A camera that tilts 60° up and down looks out through the side of this pressure housing, which lies across the nose of an underwater vehicle. Working depth is 40 m, or 0.40 MPa, with a factor of two against collapse. From each end face inwards, an end cap enters with a 96.2 mm plug, 15 mm long, carrying two O-rings of 3 mm cord in grooves 91.4 mm across at the bottom, centred 4 and 9.5 mm in; its 101 mm flange rests on the end face. The caps' flanges bear 180 mm apart. A chassis with 94 mm discs has to pass through. The hull leaves a round opening of 103.2 mm. Two housings a year are needed, and scratched ones should be easy to replace.

The wall is also the window, so it has to be clear all round and untouched by tools where the camera looks. I take cast acrylic tube, 101.6 mm outside and 95.2 mm bore, and leave it as cast except at the ends.

Collapse decides the wall. With E = 3000 MPa, a 3.2 mm wall and 150 mm free between the plugs, 2.6E(t/D)^2.5 / (L/D − 0.45√(t/D)) gives about 1.0 MPa, 2.5 times the pressure at 40 m. At 2.7 mm the factor would fall to 1.6, so a tube with less than 3 mm of wall must be rejected.

A cast bore can stray by up to 1 mm, too much for O-rings. Each end is therefore bored to a land of 96.4 mm, down to 15 mm. The cord then has a radial gap of (96.4 − 91.4) / 2 = 2.5 mm, a squeeze of about 16%. The wall at the land is still 2.6 mm, and the plug backs it from inside.

A taper from 97.6 mm over the first 2 mm leads the rings in without cutting them. Both ends are alike, so the tube can go in either way round.

The model, in build123d:

```python
"""Camera tube."""

from build123d import *

TUBE_D, TUBE_BORE, TUBE_L = 101.6, 95.2, 180
TUBE_LAND = 96.4
TUBE_END = [(97.6, 0), (TUBE_LAND, 2), (TUBE_LAND, 15), (TUBE_BORE, 17)]
outside = TUBE_D
length = TUBE_L
start = TUBE_END
end = TUBE_END

with BuildPart() as tube:
    with BuildSketch(Plane.XZ):
        Polygon((outside / 2, 0), (outside / 2, length), *[(d / 2, length - z) for d, z in end], *[(d / 2, z) for d, z in start[::-1]], align=None)
    revolve(axis=Axis.Z)

result = tube.part
```
